The hand of a robot wrist bends between two cheeks 122 mm apart and houses the motor that turns the tool. Take the crossing of bend axis and tool axis as datum. On one side, 46 mm out, is the bend reducer's output: 68 mm across, eight M6 threads on a 48 mm circle, a 4 mm pin 12 mm off centre. The reducer's housing, 86 mm across, stands out of its cheek to 51 mm from the datum. On the other, 58 mm out, a hollow trunnion seats with six M4 screws on a 71 mm circle; its spigot is made to suit, and the motor's leads pass through it. The motor is 60 mm square and reaches from 70 mm ahead to 60 mm behind. It hangs on a ring with an 86 mm spigot, which seats 84 mm ahead under eight M5 screws on a 100 mm circle. Bending torque peaks at 202 N m. A gauge on two 4 mm pins, one in the reducer's cheek and one in the side of the hand 40 mm out, sets the bend's zero. Oil mist surrounds it; 300 a year.

Two crossing barrels hold everything: one 96 mm across along the tool axis, for the motor, and one 108 mm across along the bend axis, 116 mm long so that it clears each cheek by 3 mm. A recess in its end, 90 mm across and down to 49 mm from the datum, clears the reducer's housing by 2 mm. I sand-cast it in A356, which keeps weight off the wrist, with cores for the motor room. The wall round the motor is 7 mm, and the tail is closed against oil.

The reducer's screws can only go in from inside, before the motor. So the trunnion side has a 62 mm opening, just wide enough for M6 screws and washers on the 48 mm circle, and the trunnion's spigot then fits it. Toward the reducer the motor room ends in a flat 32 mm from the axis, which leaves a 14 mm wall under the output. Eight M6 screws at 13 kN hold 8 × 13 × 0.15 × 24 = 374 N m by friction, against 202.

The front is bored to 86 mm for the ring, deep enough to clear the corners of the motor's flange.

The model, in build123d:

```python
"""Tilting body."""

import math
from dataclasses import dataclass
from functools import cache
from types import SimpleNamespace as Sizes
from build123d import *

SHOULDER_OUT, SHOULDER_UP = 200, 530
UPPER_ARM = 1200
ELBOW_UP = 180
SHOULDER = Plane((-SHOULDER_OUT, 0, SHOULDER_UP), x_dir=(0, 0, 1), z_dir=(0, 1, 0))
ALONG = Plane.YZ
LEAD = 1
PITCH = {3: 0.5, 4: 0.7, 5: 0.8, 6: 1, 8: 1.25, 10: 1.5, 12: 1.75, 16: 2}
CORE = {3: 2.5, 4: 3.3, 5: 4.2, 6: 5, 8: 6.8, 10: 8.5, 12: 10.2, 16: 14}
CLEARANCE = {3: 3.4, 4: 4.5, 5: 5.5, 6: 6.6, 8: 9, 10: 11, 12: 13.5, 16: 17.5}
WASHER = {5: (5.3, 10, 1), 6: (6.4, 12, 1.6), 8: (8.4, 16, 1.6)}  # ISO 7089, 300 HV
ZERO_PIN = Sizes(d=4, depth=10)
DRILL_POINT, JIG_POINT = 140, 118


def polar(radius, angle):
    return radius * math.cos(math.radians(angle)), radius * math.sin(math.radians(angle))


def circle_of(count, diameter, first=0):
    return [polar(diameter / 2, first + 360 * k / count) for k in range(count)]


def moved(plane, *steps):
    """The plane after shifts and turns in its own axes."""
    place = plane.location
    for step in steps:
        place = place * step
    return Plane(place)


@dataclass(frozen=True)
class Holes:
    """Like holes. face: where they start, z out of the metal; back: they run toward +z instead; sink: a spot face of that diameter, cleared so high; cone: a countersink; fine: a fine pitch; run: the drill goes on so far; point: its angle."""
    face: Plane
    spots: list
    d: float
    depth: float
    kind: str = "drill"
    through: bool = True
    sink: tuple = (0, 0)
    back: bool = False
    cone: float = 0
    fine: float = 0
    run: float = 0
    point: float = DRILL_POINT

    @property
    def places(self):
        return [self.face.location * Pos(u, v, 0) * Rot(180 * self.back, 0, 0) for u, v in self.spots]

    @property
    def drill_d(self):
        return {"drill": self.d, "tap": self.d - self.fine if self.fine else CORE.get(self.d), "ream": self.d - (0.2 if self.d < 13 else 0.5)}[self.kind]

    @property
    def drill_depth(self):
        return self.run or self.depth + (0 if self.through or self.kind == "drill" else 2 * PITCH[self.d] if self.kind == "tap" else 0.6)


def tapped(face, spots, screw, depth, through=False, back=False):
    return Holes(face, spots, screw, depth, "tap", through, back=back)


def reamed(face, spots, d, depth, through=False, back=False):
    return Holes(face, spots, d, depth, "ream", through, back=back)


WAVE_5 = Sizes(name="high-torque strain wave reducer, size 25, 100:1, with input shaft and cross-roller bearing", output=68, face=46, body=86, body_from=51, flange=107, flange_at=(72, 82), nose=87,
               circle=96, screw=5, bolt=6, bolt_circle=48, shaft=12, shaft_to=100, ratio=100, grams=1500)
WAVE_6 = Sizes(name="high-torque strain wave reducer, size 25, 80:1, short unit of 34 with cross-roller bearing", output=84, face=118, nose=76, nose_from=84, pilot=90, pilot_from=94, flange=112, flange_at=(98, 114),
               circle=100, screw=5, bolt=4, bolt_circle=74, bearing=(35, 44, 98.5, 107.5), access=12, hub=(7, 29), ratio=80, grams=1400)
DOME_LUG = Sizes(half=17, out=202, foot=105, top=151, zero=180, drain=265)
RING_FACE = 248
DRUM = Sizes(mouth_r=175, band_r=184, band=(85, 195), bore_r=161, floor=72, wall=84, pad=62, lip=-6, slant=18)
TAB = Sizes(inner=175, outer=213.1, half=22.225, corner=2, foot=163, let_in=20, lug=42, screw=12, pitch=21, well=(19, 25))
BEAM = Sizes(hub=172, half=101, head=111, blend=230, inner=208, parting=220, wall=7.5, edge=22, room=(160, 1098))
HEAD_BOSS = Sizes(r=110, face=163, pocket=86, floor=188, relief=70)
BARREL_3 = Sizes(r=122, near=55, far=160, floor=64, pad=25)
BARREL_4 = Sizes(r=114, back=120, front=208, floor=133, pad=118, boss=26, boss_end=113, side=121, side_to=162)
OUTPUT_FLANGE = Sizes(d=226, back=250, front=272, spigot=150, spigot_h=5, circle=198, screw=8, seat=306, sunk=2.5)
FORK = Sizes(r=64, tail=-157.5, half=90, gap=61, pocket=54, floor=72, far_floor=-79, shelf=60, well_front=-122, lip=90, scoop=59.5, neck=58, boss=(-164, 32, 69))
BODY = Sizes(r=48, tail=-68, barrel=54, half=58, flange=56, flange_from=66, face=84, bore=84, bored_to=61, flat=32, skirt=90, opening=62, seat=39)
MOTOR_RING = Sizes(d=114, spigot_to=70, hole=30)
TRUNNION = Sizes(bearing=(80, 100, 10), room=1, seal=(80, 95, 5), bore=44, shoulder=86, outer=-82, circle=71, screw=4)
TOOL = Sizes(d=88, back=116, face=126, spigot=63, recess=31.5, circle=50, screw=6, dowel=6)  # ISO 9409-1-50-7-M6
BARREL_4_AXIS = moved(ALONG, Pos(ELBOW_UP, 0, 0))


def outward(axis, angle, radius, height):
    """A face that looks away from the plane's z."""
    return moved(axis, Rot(0, 0, angle), Pos(radius, 0, height), Rot(0, 90, 0))


def zero_hole(axis, angle, radius, height):
    return Holes(outward(axis, angle, radius, height), [(0, 0)], ZERO_PIN.d, ZERO_PIN.depth, "ream", False, point=JIG_POINT)


ZERO_HOLES = {
    "base": [zero_hole(Plane.XY, DOME_LUG.zero, DOME_LUG.out - 1, DOME_LUG.top - 11)],
    "turntable": [zero_hole(Plane.XY, DOME_LUG.zero, TAB.outer + 3, RING_FACE + TAB.let_in + 10), zero_hole(SHOULDER, -90, DRUM.band_r, DRUM.band[1] - 12)],
    "upper arm": [zero_hole(Plane.XY, -90, BEAM.hub, BEAM.parting + 4), zero_hole(moved(Plane.XY, Pos(UPPER_ARM, 0, 0)), 90, HEAD_BOSS.r, HEAD_BOSS.face + 12)],
    "elbow": [zero_hole(Plane.XY, 180, BARREL_3.r - 1, 118), zero_hole(BARREL_4_AXIS, 45, BARREL_4.r, BARREL_4.front - 10)],
    "output flange": [zero_hole(ALONG, 45, OUTPUT_FLANGE.d / 2, OUTPUT_FLANGE.front - 10)],
    "fork": [zero_hole(Plane.XY, 90, FORK.r, (FORK.gap + FORK.floor) / 2)],
    "tilting body": [zero_hole(Plane.XY, 90, BODY.barrel, WAVE_5.face - 6)],
    "motor ring": [zero_hole(ALONG, 90, MOTOR_RING.d / 2, BODY.face + 6)],
    "tool flange": [zero_hole(ALONG, 90, TOOL.d / 2, TOOL.face - 4)],
}
WAVE_5_BOLTS = circle_of(8, WAVE_5.bolt_circle, 22.5)
WAVE_5_DOWEL = [(12, 0)]
WAVE_6_SPOTS = circle_of(8, WAVE_6.circle, 22.5)
TRUNNION_SPOTS = circle_of(6, TRUNNION.circle)
BODY_HOLES = {
    "J5 output": Holes(Plane.XY.offset(BODY.seat), WAVE_5_BOLTS, CLEARANCE[WAVE_5.bolt], WAVE_5.face - BODY.seat, sink=(WASHER[WAVE_5.bolt][1] + 1, 12), back=True),
    "J5 dowel": reamed(Plane.XY.offset(WAVE_5.face), WAVE_5_DOWEL, 4, WAVE_5.face - BODY.flat, True),
    "trunnion": tapped(Plane.XY.offset(-BODY.half), TRUNNION_SPOTS, TRUNNION.screw, 9, back=True),
    "J6 case": tapped(ALONG.offset(BODY.face), WAVE_6_SPOTS, WAVE_6.screw, 12),
}
ADD = Mode.ADD
CUT = Mode.SUBTRACT


def outline(corners):
    """A sketch through (u, v) or (u, v, corner radius)."""
    with BuildSketch() as sketch:
        Polygon(*[c[:2] for c in corners], align=None)
        for u, v, *radius in corners:
            if radius:
                fillet(sketch.vertices().sort_by_distance((u, v, 0))[0], radius[0])
    return sketch.sketch


def oblong(u0, u1, v0, v1, radius=0):
    return outline([(u, v, radius) if radius else (u, v) for u, v in ((u0, v0), (u1, v0), (u1, v1), (u0, v1))])


def discs(diameter, spots=((0, 0),), bore=0):
    with BuildSketch() as sketch:
        with Locations(*spots):
            Circle(diameter / 2)
            if bore:
                Circle(bore / 2, mode=CUT)
    return sketch.sketch


def prism(sketch, start, end, plane=Plane.XY, mode=ADD, draft=0):
    """Extrudes the sketch between two heights over the plane, narrowing toward the end by the draft."""
    if end < start:
        sketch, plane, start, end = sketch.mirror(Plane.XZ), moved(plane, Rot(180, 0, 0)), -start, -end
    faces = [plane.offset(start) * (f if f.normal_at().Z > 0 else -f) for f in sketch.faces()]
    extrude(faces, end - start, taper=draft, mode=mode)


def turned(profile, plane=Plane.XY, mode=ADD):
    """Revolves a half section of (radius, height) about the plane's z."""
    sketch = outline(profile) if isinstance(profile, list) else profile
    revolve(moved(plane, Rot(90, 0, 0)) * sketch, Axis(plane.origin, plane.z_dir), mode=mode)


def stepped(*steps):
    """The half section of a bore from (diameter, mouth, floor) steps, each with a lead-in at its mouth."""
    points = [(0, steps[0][1])]
    for d, mouth, floor in steps:
        points += [(d / 2 + LEAD, mouth), (d / 2, mouth + math.copysign(LEAD, floor - mouth)), (d / 2, floor)]
    return points + [(0, steps[-1][2])]


@cache
def hole_shape(d, depth, drill_d, drill_depth, through, sink, cone, angle):
    mouth = [(0, sink[1]), (sink[0] / 2, sink[1]), (sink[0] / 2, 0)] if sink[0] else [(0, 0)] + [(cone / 2, 0)] * bool(cone)
    mouth.append((d / 2, min((d - cone) / 2, 0)))
    point = drill_d / 2 / math.tan(math.radians(angle / 2))
    floor = [(0, -depth)] if through else [(drill_d / 2, -depth), (drill_d / 2, -drill_depth)] * (drill_depth > depth) + [(0, -drill_depth - point)]
    with BuildPart() as shape:
        turned(mouth + [(d / 2, -depth)] + floor)
    return shape.part


def drill(*patterns):
    for h in patterns:
        with Locations(*h.places):
            add(hole_shape(h.d, h.depth if h.kind == "tap" else h.drill_depth, h.drill_d if h.kind == "tap" else h.d, h.drill_depth, h.through, h.sink, h.cone, h.point), mode=CUT)


def blend(part, radius, *places):
    """Fillets the runs of sharp inside corners that pass nearest to these places."""
    sides, run = {}, []
    for face in part.faces():
        for edge in face.edges():
            sides.setdefault(edge, []).append(face)

    def inside_corner(edge):
        a, b = (face.normal_at(edge @ 0.5) for face in sides[edge])
        return a.dot(b) < 0.97 and part.part.is_inside(edge @ 0.5 + (a - b).normalized() * 0.15)

    ends = {edge: (edge @ 0, edge @ 1) for edge, faces in sides.items() if len(faces) == 2 and edge.length > 0.01}
    found = [next(filter(inside_corner, sorted(ends, key=lambda edge: edge.distance_to(Vector(place))))) for place in places]
    while found:
        run += found
        found = [edge for edge in ends if edge not in run and any((p - q).length < 0.001 for other in found for p in ends[edge] for q in ends[other]) and inside_corner(edge)]
    fillet(run, radius)


@cache
def tilting_body_body():
    with BuildPart() as body:
        turned([(0, BODY.tail - 2), (BODY.r, BODY.tail, 10), (BODY.r, BODY.flange_from - 8, 8), (BODY.flange, BODY.flange_from, 5), (BODY.flange, BODY.face), (0, BODY.face)], ALONG)
        prism(discs(2 * BODY.barrel), -BODY.half, BODY.half)
        blend(body, 4, (BODY.barrel, 0, BODY.r), (-BODY.barrel, 0, BODY.r))
    return body.part


@cache
def tilting_body_room():
    with BuildPart() as room:
        turned([(0, BODY.tail + 6), (BODY.bore / 2 - 1, BODY.tail + 6, 4), (BODY.bore / 2 - 1, BODY.face), (0, BODY.face)], ALONG)
        prism(oblong(-80, 54, -50, 50), BODY.flat, BODY.half, mode=CUT)
    return room.part


with BuildPart() as body:
    add(tilting_body_body())
    add(tilting_body_room(), mode=CUT)
    turned(stepped((BODY.bore + 2, BODY.face, BODY.bored_to)), ALONG, CUT)
    turned(stepped((BODY.skirt, BODY.half, WAVE_5.face + 3), (WAVE_5.output, WAVE_5.face + 3, WAVE_5.face)), mode=CUT)
    turned(stepped((BODY.opening, -BODY.half, -20)), mode=CUT)
    drill(*BODY_HOLES.values(), *ZERO_HOLES["tilting body"])

result = body.part
```
